Rubber-lined clamps hold each cylindrical housing in the hull and take sudden shocks, but rubber creeps. A small bracket at one end must stop the housing from sliding or turning.

Datum: the hull floor, directly under the housing's end face. The end face has two M6 threads, 13 mm deep, 40 mm apart and 91 mm above the floor. The floor is 5 mm aluminium plate, free for 60 mm on the side away from the housing, and may be drilled for M6 there. Under two of the housings a skid lies against the plate's underside and reaches 25 mm out from the end face; the bolt heads must clear it. Bolts come up from below, so the nuts must be reached from above.

The heaviest housing weighs 22 kg. With the craft tilted 27° on the hook at twice its weight, it pulls lengthwise with 200 N. All of it is in sea water. Four per craft, 48 a year.

An angle bracket joins an upright face to a floor with one bend. It is laser cut from 5 mm aluminium 5052, which folds well and matches the floor, then powder coated.

The upright is 105 mm high and 70 mm wide, with two 6.6 mm holes at 91 mm. Two screws 40 mm apart stop turning as well as sliding. The foot runs 55 mm away from the housing. Its bolts stand 40 mm out, well clear of the 8 mm inside bend, so a socket comes straight down on the nuts.

The 200 N pull acts 91 mm above the floor, which makes 18.2 N·m. The weakest section is the foot at its two bolt holes, 56.8 × 5 mm. There that is 18,200 / 237 = 77 MPa, about two fifths of yield. The bracket alone would not survive a hard shock, which stays with the clamps.

CAD program (CadQuery, mm):

```python
"""Housing stay. Bolts a housing's end to the bottom plate, against sliding and turning; y points away from the housing."""

import cadquery as cq

SIDES = (1, -1)  # port, starboard
CLEAR = {3: 3.4, 4: 4.5, 5: 5.5, 6: 6.6, 8: 9, 10: 11, 12: 12.5, 16: 16.5, 22: 22.5}
PLATE_Z = 100
PLATE_T = 5
FLOOR = PLATE_Z + PLATE_T
TUBE_Z = 280
STAY, STAY_T, STAY_BEND, STAY_PITCH, STAY_DROP, STAY_REACH = (70, 55, 105), 5, 8, 40, 84, 40  # width, foot, height; its screws lie so far under the tube's axis

STAY_TAPS = [(k * STAY_PITCH / 2, -STAY_DROP) for k in SIDES]
STAY_SCREW_Z = TUBE_Z - STAY_DROP - FLOOR

(width, foot, height), t = STAY, STAY_T
stay = (
    cq.Workplane("YZ")
    .polyline([(0, 0), (foot, 0), (foot, t), (t, t), (t, height), (0, height)])
    .close()
    .extrude(width / 2, both=True)
)
stay = stay.faces("<Z").edges("<Y").fillet(STAY_BEND + t)
stay = stay.edges(cq.selectors.NearestToPointSelector((0, t, t))).fillet(STAY_BEND)

foot_holes = (
    cq.Workplane("XY")
    .pushPoints([(x, STAY_REACH) for x, _ in STAY_TAPS])
    .circle(CLEAR[6] / 2)
    .extrude(t)
)
wall_holes = (
    cq.Workplane("XZ")
    .pushPoints([(x, STAY_SCREW_Z) for x, _ in STAY_TAPS])
    .circle(CLEAR[6] / 2)
    .extrude(-t)
)
stay = stay.cut(foot_holes).cut(wall_holes)

result = stay
```
